To surface in an emergency, a vehicle drops a 10 kg steel weight that hangs on a corroding-wire release. This part holds the release and steadies the weight. Heights count from the weight's flat shoulder, on its centre line.

- Weight: 112 mm across, 128 mm tall below the shoulder. A slotted lug, 30 mm across and 21 mm tall, rises from the shoulder, with a 6 mm cross pin at 12 mm.
- Release: 25.4 x 9.5 mm with round ends, long side along the hull, 19 mm tall, middle at 32.3 mm. One M6 x 50 bolt passes through it from starboard. Its wire loop bears 1.1 kN, and may only be pulled, never bent.
- Two aluminium frames, 120 mm apart along the hull, each with two M6 screws at 17 mm height, 15 mm to either side. They reach 15 mm in.
- Room: 73 mm high, 120 mm wide. For the bolt, a hand reaches in through the belly to starboard, where it is open to 130 mm from the centre line.
- Load 200 N at a 2 g snatch, any direction below the horizontal.
- The weight must never stick after months in the sea.
- Two a year.

A weight that corrodes fast to its mount can't drop, so the mount is acetal: it doesn't rust, and steel slides off it. It is milled from a block, 120 x 50 x 46 mm, which just fills the space between the frames.

The underside bears on the weight's shoulder across 50 mm. A 31 mm bore, 22 mm deep, takes the lug with 0.5 mm all round. Together they take tilt and side load, so the wire loop only pulls. A sideways snatch acts 64 mm below the shoulder, which bears 25 mm from the wire, so it pulls the loop with over 500 N, about half of what that bears.

Above the bore a slot, 25.9 x 10 mm, runs right through. It keeps the release from turning and lets its lead out at the top. Each side of the slot is 20 mm thick. The bolt passes a 6.2 mm hole to starboard and screws into an M6 thread to port, so one hex key from one side frees the release and its weight. Support the weight before the bolt is drawn, or 10 kg falls on the hand below.

Two M6 threads in each end, 17 mm deep, take the frames' screws. Four of them share 200 N, 50 N each if it pulls straight down. Sideways is worse: it acts at the weight's middle, 81 mm below the screws, and twists the block with 16.2 N m. At 15 mm from the centre line that is 270 N on each screw, or 3 MPa on 6 x 15 mm of acetal, which bears it easily.

The part in FreeCAD (millimetres):

```python
"""Release mount."""

import FreeCAD as App
import Part
from FreeCAD import Vector

LIFT_GAP = 120
WEIGHT_Z = -118
LUG_R = 15
LUG_H = 21
LUG_PIN = 12
RELEASE, RELEASE_PITCH, RELEASE_SLOT = (25.4, 9.5, 19), 20.3, 10  # the corroding-wire release, for 1/4 inch bolts
MOUNT_W, MOUNT_H, MOUNT_SCREWS = 50, 46, [(15, -101), (-15, -101)]
PITCH = {3: 0.5, 4: 0.7, 5: 0.8, 6: 1, 8: 1.25, 10: 1.5, 12: 1.75}


def slot(length, width, height):
    """An upright slot with round ends, centred on the z axis."""
    r = width / 2
    x = length / 2 - r
    wire = Part.Wire([
        Part.LineSegment(Vector(-x, -r, 0), Vector(x, -r, 0)).toShape(),
        Part.Arc(Vector(x, -r, 0), Vector(x + r, 0, 0), Vector(x, r, 0)).toShape(),
        Part.LineSegment(Vector(x, r, 0), Vector(-x, r, 0)).toShape(),
        Part.Arc(Vector(-x, r, 0), Vector(-x - r, 0, 0), Vector(-x, -r, 0)).toShape(),
    ])
    return Part.Face(wire).extrude(Vector(0, 0, height))


def drilled(shape, start, direction, d, depth):
    return shape.cut(Part.makeCylinder(d / 2, depth, start, direction))


def tapped(shape, start, direction, d, depth):
    """Blind threads: the tap drill runs three pitches deeper."""
    shape = drilled(shape, start, direction, d, depth)
    return drilled(shape, start, direction, round(d - PITCH[d], 1), depth + 3 * PITCH[d])


RELEASE_Z = LUG_PIN + RELEASE_PITCH


def make_release_mount():
    """The weight's shoulder bears on its underside, z = 0, so that the wire loop only pulls."""
    mount = Part.makeBox(LIFT_GAP, MOUNT_W, MOUNT_H, Vector(-LIFT_GAP / 2, -MOUNT_W / 2, 0))
    mount = mount.cut(Part.makeCylinder(LUG_R + 0.5, LUG_H + 1))
    mount = mount.cut(slot(RELEASE[0] + 0.5, RELEASE_SLOT, MOUNT_H))
    mount = drilled(mount, Vector(0, MOUNT_W / 2, RELEASE_Z), Vector(0, -1, 0), 6.2, MOUNT_W / 2)
    mount = drilled(mount, Vector(0, -MOUNT_W / 2, RELEASE_Z), Vector(0, 1, 0), 6, MOUNT_W / 2)
    for y, z in MOUNT_SCREWS:
        for side in (1, -1):
            start = Vector(side * LIFT_GAP / 2, y, z - WEIGHT_Z)
            mount = tapped(mount, start, Vector(-side, 0, 0), 6, 17)
    return mount.removeSplitter()


result = make_release_mount()
Part.show(result)
```
